- End stop inside a telescopic height rod: it limits how far the innermost tube can be drawn out, and keeps enough of it inside to stay steady.
- The inner tube is 10 mm outside; it slides in a tube with a 14 mm bore.
- Datum: the foot of the inner tube, where a plug's shoulder, 13.75 mm in diameter, closes the gap between the tubes.
- A guide bush with a 10.2 mm bore and 13.85 mm outside diameter hangs in the outer one's mouth. With the rod closed, its lower end is 677 mm above the datum.
- The stroke must end at 610 mm.
- Children yank the rod: 100 N at the stop.
- The stop travels with the inner tube and may not scrape the bore.
- 20,000 a year; indoors, a little grease.

The length follows from the stroke: 677 − 610 = 67 mm. This also keeps plug and bush 67 mm apart at full draw, which holds the tube steady.

A plain length of PVC tube does the job, sawn square, with no tool to pay for. It is 13 mm outside with a 1.4 mm wall. The 10.2 mm bore slips over the inner tube with 0.1 mm a side, room for a film of epoxy. Outside, 0.5 mm a side remains to the bore, so the sleeve never scrapes the tube that it travels in.

At the stop its end meets the bush over a ring of π/4 × (13² − 10.2²) = 51 mm². So 100 N is 2 MPa, little for PVC, and the plastic softens the knock. The plug's shoulder backs the lower end, so the glue only has to keep the sleeve from rattling.

The model, in FreeCAD:

```python
"""Inner stop sleeve."""

import FreeCAD as App
import Part
from FreeCAD import Vector

MIDDLE = (16, 1, 18, 722)
INNER = (10, 1, 39, 746)
UPPER_BUSH = 6
INNER_STROKE = 610
INNER_STOP = (13, 1.4, INNER[2], MIDDLE[3] - UPPER_BUSH - INNER_STROKE)

d, wall, foot, top = INNER_STOP

outside = Part.makeCylinder(d / 2, top - foot)
bore = Part.makeCylinder(d / 2 - wall, top - foot)

result = outside.cut(bore)
Part.show(result)
```
